The knee of a prosthetic leg must end its straightening softly, without metal on metal. Design the pad that takes the blow.

- Datum: the load line, at the height of the shin's ledge. The knee axis lies 16 mm behind it.
- The ledge is half round in front, 20 mm in radius, and ends at the datum toward the rear, where the knee's hub turns. A recess up to 2 mm deep may be milled in it.
- The knee's flat nose stops 1.5 mm above the ledge. It is half round, 19 mm in radius, with a 14 mm hole on the load line.
- Load: 292 N m at proof, 174 N m at every step.
- Ten a year. The shop cannot cast polyurethane.

The further forward the pad reaches, the smaller its force, so it fills nearly the whole ledge: a half disc of 18.2 mm radius, cut straight 1.3 mm in front of the load line to stay clear of the hub. Less the hole in the nose, about 400 mm² touch, with their centre some 25 mm from the knee axis. The proof moment becomes 292 / 0.0252 = 11.6 kN, or about 29 MPa on average.

Rubber would squeeze out at that pressure. Hard TPU carries it and still gives a little. Since it can't be cast here, it is milled from sheet.

The pad is 3 mm thick. Half of that sits in a 1.5 mm recess, whose edge keeps it from creeping sideways, and half stands proud to meet the nose. It is glued to the recess's floor, for nothing else holds it down when the knee bends and the nose lifts off. The rear corners are rounded by 4.2 mm, so an end mill can cut the recess to match.

CAD program (CadQuery, mm):

```python
"""Stop pad. Hard polyurethane, 60 Shore D. It takes the whole extension moment: 17 MPa at each step and 29 at proof load, for which it gives under 0.5 mm.
The origin is on the load line at the recess's floor, 1.5 mm below the ledge; +y is the rear, +z up."""

import cadquery as cq

PAD_T = 3
PAD_R = 18.5
PAD_BACK = -1
PAD_CORNER = 4.5
PAD_PLAY = 0.3


def pad_plan(play=0.0):
    """The recess from above, half round like the knee's nose. Drawn in all round by the play, it is the pad."""
    return (
        cq.Sketch()
        .circle(PAD_R - play)
        .push([(0, PAD_BACK - play + PAD_R)])
        .rect(3 * PAD_R, 2 * PAD_R, mode="s")
        .reset()
        .vertices(">Y")
        .fillet(PAD_CORNER - play)
        .reset()
    )


pad = cq.Workplane("XY").placeSketch(pad_plan(PAD_PLAY)).extrude(PAD_T)

result = pad
```
